- Oil-tight body of a hydraulic door closer; 100,000 a year.
- Datum: middle of the door face; x along the body, y across, z off the door.
- Door: four 6.35 mm screws at 230 × 19 mm.
- Piston: Ø33.96 × 97, axis z 44.5, nose at x −93.5 at rest, stroke 40.
- Shaft: along y at x −12, z 22, in two M25×1 nuts; their Ø30 flanges seat at y ±21.5, over 23.5×1.5 O-rings.
- Plugs, 11 long with 2 mm flanges: M36×1.5 at x −104.5, z 44.5; M33×1.5 at x 104.5, z 47.5. O-rings 34×2 and 31×2.
- Springs Ø24.4, axis z 47.5. Their seat, Ø29 with flats 25.5 apart, slides 7 without turning.
- Two M8×0.75 speed needles from the −x end, y ±8.5, z 20, O-rings 3.5×1.5. One acts until 8.5 before rest, the other after. Neither may come out.
- 60 bar ahead of the piston.
- Room: 275 long, 75 high. Keep it light.

The shape is crowded and must be light, so I die cast it in aluminium A380, then machine, seal and paint it.

The underside is cored out, leaving 3.2 mm under the barrel. Most walls have 1° of draft. The barrel's pressure wall is thinnest at the end plug's O-ring, about 3 mm: 6 × 18.6 / 3 = 37 MPa at 60 bar.

The piston bore is finished to 34 mm. The spring room stays as cast, with 0.6° of taper. A flat along its floor stops the seat turning, and a step ends its travel.

Ribs in the pocket carry the two needle bores and their galleries. Three 3 mm ports are drilled up from the underside into the bore, and their mouths are staked over plugs. The needle mouths are staked too, which keeps the needles in.

Each O-ring bore opens in a 20° cone wider than the free ring, so the edge can't cut it. The body is 212 mm long between the door screws, with a 10 mm thick foot at each end.

The part in CadQuery (millimetres):

```python
"""Housing."""

import math
import cadquery as cq

LENGTH, BODY_L, WIDTH, HEIGHT = 248, 212, 45, 67
EAVE_Z, ROOF_W, EDGE_R = 52, 22, 1.5
FOOT_H, FOOT_TIP_W, FOOT_R = 10, 29, 4
FIX_PITCH, FIX_D, FIX_SINK = (230, 19), 6.6, 12  # for 1/4 inch or No. 14 screws
DRAFT = 1
SHAFT_X, SHAFT_Z, SPRING_Z = -12, 22, 47.5
COVER_HOLE, COVER_PITCH, COVER_Z = 3.5, 84, 8  # dry holes for the screws of an optional cover
WALL, RIB_WALL, POCKET_H, SPRING_POCKET_H, FOOT_POCKET_H = 3.2, 2.5, 32, 36, 6  # cored underside
BORE_D, BORE_Z, STROKE = 34, 44.5, 40
SEAT_ROOM_D, SPRING_BORE_D, KEY_FLAT, CORE_DRAFT = 30.5, 27.4, 13, 0.6  # left as cast
PLUG_X, PLUG_L, PLUG_FLANGE, PLUG_NECK, PLUG_PITCH = 104.5, 11, 2, 3, 1.5
END_THREAD = 36
POWER_THREAD = 33
NUT_THREAD = 25
NUT_D = 30
NUT_SEAT = 21.5
NUT_NECK = 2.2
NUT_SEAL_D = 25.9
PISTON_X = PLUG_L - PLUG_X
PISTON_L = 97
NOSE_L = 8
HEAD_LAND = 23
BORE_END = PISTON_X + PISTON_L + STROKE
COLLAR_T = 3
POWER_TRAVEL = 7
POWER_SET = 6
SEAT_FLANGE = 3.5
SEAT_X = PLUG_X - PLUG_L - COLLAR_T - POWER_SET
SEAT_STOP = SEAT_X - SEAT_FLANGE - POWER_TRAVEL + POWER_SET
NEEDLE_Y, NEEDLE_Z, NEEDLE_THREAD, NEEDLE_PITCH = 8.5, 20, 8, 0.75
CHAMBER_D, CHAMBER_TAP, CHAMBER_END, THROAT_D, THROAT_L, GALLERY_D, PORT_D = 6, 11, -72.5, 4.5, 5.5, 4, 3
NEEDLE_MOUTH = NEEDLE_Z * math.tan(math.radians(DRAFT)) - BODY_L / 2
LATCH_STROKE = 8.5  # the last 10 degrees of the door: the piston covers the sweep port and uncovers the latch outlet
LATCH_IN = PISTON_X + NOSE_L
SWEEP_IN, LATCH_OUT = LATCH_IN + LATCH_STROKE + PORT_D / 2, LATCH_IN + HEAD_LAND + LATCH_STROKE + 1 - PORT_D / 2
BALL_SEAT_D = 3.95
PORT_SEAT = 4.7
PORT_H = 32.5
BOSS_D = 9
BOSS_Z = 1
STAKE_LIP, STAKE_H = 0.6, 0.9
PORTS = [(SWEEP_IN, NEEDLE_Y), (LATCH_IN, -NEEDLE_Y), (LATCH_OUT, -NEEDLE_Y)]
GALLERIES = [(NEEDLE_Y, SHAFT_X - NUT_THREAD / 2 + 3), (-NEEDLE_Y, LATCH_OUT + 2)]  # sweep, latch
MOUTH_ANGLE, MOUTH_R, CHAMBER_MOUTH = 20, 1, CHAMBER_TAP + 1.5
NUT_FLARE, PLUG_FLARE, NEEDLE_FLARE = 0.35, 0.5, 0.35  # a side


def slope(angle):
    return math.tan(math.radians(angle))


def turned(place, *outline):
    """A solid of revolution about the normal of a place from (diameter, z) corners."""
    part = cq.Workplane("XZ").polyline([(d / 2, z) for d, z in outline]).close().revolve(360, (0, 0), (0, 1))
    return part.val().moved(cq.Location(place))


def stepped_hole(part, place, *steps):
    """Cuts (diameter, depth) steps into the part."""
    for d, depth in steps:
        part = part.cut(cq.Workplane(place).cylinder(2 * depth, d / 2))
    return part


def port_steps(thread):
    """Flange seat, O-ring bore, thread and tap run-out for an end plug."""
    return [(thread + 3.5, PLUG_FLANGE), (thread + 1.2, PLUG_FLANGE + PLUG_NECK),
            (thread, PLUG_L + 1.5 * PLUG_PITCH), (thread - PLUG_PITCH, PLUG_L + 2 * PLUG_PITCH + 1.5)]


def lead_in(part, place, bore, flare):
    """Cuts an O-ring's lead-in into the part."""
    foot = -flare / slope(MOUTH_ANGLE)
    angle, tangent = math.radians(MOUTH_ANGLE), MOUTH_R * slope(MOUTH_ANGLE / 2)
    cone = (
        cq.Workplane("XZ")
        .lineTo(bore / 2 + flare, 0)
        .lineTo(bore / 2 + tangent * math.sin(angle), foot + tangent * math.cos(angle))
        .tangentArcPoint((bore / 2, foot - tangent), relative=False)
        .lineTo(bore / 2, foot - MOUTH_R / 2)
        .lineTo(0, foot - MOUTH_R / 2)
        .close()
        .revolve(360, (0, 0), (0, 1))
    )
    return part.cut(cone.val().moved(cq.Location(place)))


def rounded_block(length, width, corner, height, taper):
    """A drafted block with rounded corners, on the ground."""
    outline = cq.Sketch().rect(length, width).vertices().fillet(corner)
    return cq.Workplane().placeSketch(outline).extrude(height, taper=taper)


def rib(start, end, y, width, bottom, corner):
    """A drafted rib, slot-shaped in plan, that hangs in the pocket."""
    length, height = end - start + width, SPRING_POCKET_H + 1 - bottom
    spread = 2 * height * slope(DRAFT)
    return (
        cq.Workplane(origin=((start + end) / 2, y, bottom))
        .slot2D(length, width)
        .workplane(offset=height)
        .slot2D(length + spread, width + spread)
        .loft()
        .faces("<Z").edges().fillet(corner)
    )


def make_body():
    """The outside of the housing, with its feet."""
    (sx, sy), (tx, ty) = (BODY_L / 2 + 2, WIDTH / 2), (LENGTH / 2, FOOT_TIP_W / 2)
    corners = [(tx, ty), (sx, sy), (-sx, sy), (-tx, ty), (-tx, -ty), (-sx, -sy), (sx, -sy), (tx, -ty)]
    outline = cq.Wire.makePolygon([cq.Vector(x, y, 0) for x, y in corners], close=True)
    feet = (
        cq.Workplane()
        .placeSketch(cq.Sketch().face(outline).vertices().fillet(FOOT_R))
        .extrude(FOOT_H, taper=DRAFT)
        .faces(">Z").edges().fillet(1)
    )
    eave = WIDTH / 2 - EAVE_Z * slope(DRAFT)
    roof = (
        cq.Workplane("YZ", origin=(-BODY_L, 0, 0))
        .polyline([(eave, EAVE_Z), (WIDTH, EAVE_Z), (WIDTH, HEIGHT), (ROOF_W / 2, HEIGHT)])
        .close()
        .extrude(2 * BODY_L)
    )
    body = (
        cq.Workplane()
        .rect(BODY_L, WIDTH)
        .extrude(HEIGHT, taper=DRAFT)
        .cut(roof)
        .cut(roof.mirror("XZ"))
    )
    body = body.edges("|X").filter(lambda e: e.Center().z > EAVE_Z - 1).fillet(2 * EDGE_R)
    body = body.faces("<X or >X").edges("not <Z").fillet(EDGE_R)
    body = (
        body.union(feet)
        .edges("|Y")
        .filter(lambda e: abs(e.Center().z - FOOT_H) < 0.01 and abs(e.Center().x) < BODY_L / 2)
        .fillet(1)
    )
    return (
        body.copyWorkplane(cq.Workplane(origin=(0, 0, FOOT_H)))
        .rarray(*FIX_PITCH, 2, 2)
        .cskHole(FIX_D, FIX_SINK, 90)
    )


def make_pocket():
    """The room under barrel and feet, between ribs and bosses."""
    inside, step = WIDTH - 2 * WALL, BORE_END + WALL
    pocket = (
        rounded_block(BODY_L - 2 * WALL - 2, inside, 3, SPRING_POCKET_H, DRAFT)
        .cut(cq.Workplane("YZ", origin=(step, 0, BORE_Z)).circle(BORE_D / 2 + WALL).extrude(-BODY_L))
        .cut(cq.Workplane("YZ", origin=(step, 0, POCKET_H + BORE_D / 2)).rect(WIDTH, BORE_D).extrude(-BODY_L))
        .cut(cq.Workplane("YZ", origin=(step, 0, SPRING_Z)).circle(SEAT_ROOM_D / 2 + WALL).extrude(BODY_L))
    )
    for side, z, size in ((-1, BORE_Z, END_THREAD), (1, SPRING_Z, POWER_THREAD)):
        _, (seal, _), (_, tapped), _ = port_steps(size)
        port = cq.Workplane("YZ", origin=(side * PLUG_X, 0, z)).circle(seal / 2 + WALL).extrude(-side * (tapped + WALL))
        pocket = pocket.cut(port)
    for length, width in ((BODY_L + 3, inside - 2), (LENGTH - 2 * WALL, 6)):
        pocket = pocket.union(rounded_block(length, width, 2.5, FOOT_POCKET_H, 2 * DRAFT))
    tunnel = NUT_THREAD / 2 + WALL
    top = tunnel + 0.5
    bottom = top - SHAFT_Z * slope(DRAFT)
    pocket = pocket.cut(
        cq.Workplane("XZ", origin=(SHAFT_X, 0, SHAFT_Z))
        .moveTo(-tunnel, 0)
        .threePointArc((0, -tunnel), (tunnel, 0))
        .lineTo(bottom, 0)
        .lineTo(top, SHAFT_Z)
        .lineTo(-top, SHAFT_Z)
        .lineTo(-bottom, 0)
        .close()
        .extrude(WIDTH, both=True)
    )
    for y, end in GALLERIES:
        for d, x in ((NEEDLE_THREAD - NEEDLE_PITCH, CHAMBER_END - 2.5), (GALLERY_D, end)):
            pocket = pocket.cut(rib(-BODY_L / 2, x, y, d + 2 * RIB_WALL, NEEDLE_Z - d / 2 - RIB_WALL, 4))
    for x, y in PORTS:
        boss = cq.Solid.makeCone(BOSS_D / 2, BOSS_D / 2 + NEEDLE_Z * slope(DRAFT), NEEDLE_Z, cq.Vector(x, y, BOSS_Z))
        pocket = pocket.cut(boss)
    return pocket


def make_spring_core():
    """The tapered room for the springs; its step stops the seat, and the flat along its floor keeps it from turning."""
    outline = [(BORE_END, 0)]
    for d, near, far in ((SPRING_BORE_D, BORE_END, SEAT_STOP), (SEAT_ROOM_D, SEAT_STOP, BODY_L / 2)):
        outline += [(near, d / 2 - (far - near) * slope(CORE_DRAFT)), (far, d / 2)]
    outline.append((BODY_L / 2, 0))
    core = cq.Workplane("XZ", origin=(0, 0, SPRING_Z)).polyline(outline).close().revolve(360, (0, 0), (1, 0))
    fall = slope(CORE_DRAFT)
    floor = cq.Plane(origin=(BORE_END, 0, SPRING_Z - KEY_FLAT), xDir=(1, 0, -fall), normal=(fall, 0, 1))
    return core.cut(cq.Workplane(floor).rect(2 * BODY_L, 2 * WIDTH).extrude(-WIDTH))


def make_housing_blank():
    """As machined, before its plugs and needles are staked in."""
    housing = make_body().cut(make_pocket()).cut(make_spring_core())
    housing = stepped_hole(housing, cq.Plane(origin=(-PLUG_X, 0, BORE_Z), normal=(-1, 0, 0)),
                           *port_steps(END_THREAD), (BORE_D, PLUG_X + BORE_END))
    housing = stepped_hole(housing, cq.Plane(origin=(PLUG_X, 0, SPRING_Z), normal=(1, 0, 0)), *port_steps(POWER_THREAD))
    for side, z, size in ((-1, BORE_Z, END_THREAD), (1, SPRING_Z, POWER_THREAD)):
        _, (seal, _), _, _ = port_steps(size)
        mouth = cq.Plane(origin=(side * (PLUG_X - PLUG_FLANGE), 0, z), normal=(side, 0, 0))
        housing = lead_in(housing, mouth, seal, PLUG_FLARE)
    for side in (-1, 1):
        seat = cq.Plane(origin=(SHAFT_X, side * NUT_SEAT, SHAFT_Z), normal=(0, side, 0))
        housing = stepped_hole(housing, seat, (NUT_SEAL_D, NUT_NECK), (NUT_THREAD, NUT_SEAT))
        housing = housing.cut(cq.Workplane(seat).circle(NUT_D / 2 + 0.25).extrude(WALL))
        housing = lead_in(housing, seat, NUT_SEAL_D, NUT_FLARE)
        cover = cq.Plane(origin=(SHAFT_X + side * COVER_PITCH / 2, -WIDTH / 2, COVER_Z), normal=(0, -1, 0))
        housing = stepped_hole(housing, cover, (COVER_HOLE, WALL + 1))
    chamber = BODY_L / 2 + CHAMBER_END
    for y, end in GALLERIES:
        housing = stepped_hole(housing, cq.Plane(origin=(-BODY_L / 2, y, NEEDLE_Z), normal=(-1, 0, 0)),
                               (NEEDLE_THREAD, CHAMBER_TAP), (NEEDLE_THREAD - NEEDLE_PITCH, CHAMBER_MOUTH),
                               (CHAMBER_D, chamber), (THROAT_D, chamber + THROAT_L), (GALLERY_D, BODY_L / 2 + end))
        mouth = cq.Plane(origin=(CHAMBER_MOUTH - BODY_L / 2, y, NEEDLE_Z), normal=(-1, 0, 0))
        housing = lead_in(housing, mouth, CHAMBER_D, NEEDLE_FLARE)
    for x, y in PORTS:
        housing = stepped_hole(housing, cq.Plane(origin=(x, y, 0), normal=(0, 0, -1)),
                               (BALL_SEAT_D, PORT_SEAT), (PORT_D, PORT_H))
    return housing


def stake(part, mouth, d):
    """A ring punch sinks a groove round a hole's mouth and drives a lip into it."""
    lip = turned(mouth, (d + 0.4, -0.2), (d - 2 * STAKE_LIP, -0.5), (d - 2 * STAKE_LIP, -STAKE_H), (d + 0.4, -STAKE_H))
    groove = turned(mouth, (d + 0.6, 0.2), (d + 1.6, -0.6), (d + 2.6, 0.2))
    return part.union(lip).cut(groove)


housing = make_housing_blank()
for y, _ in GALLERIES:
    housing = stake(housing, cq.Plane(origin=(NEEDLE_MOUTH, y, NEEDLE_Z), normal=(-1, 0, 0)), NEEDLE_THREAD)
for x, y in PORTS:
    housing = stake(housing, cq.Plane(origin=(x, y, BOSS_Z), normal=(0, 0, -1)), BALL_SEAT_D)

result = housing
```
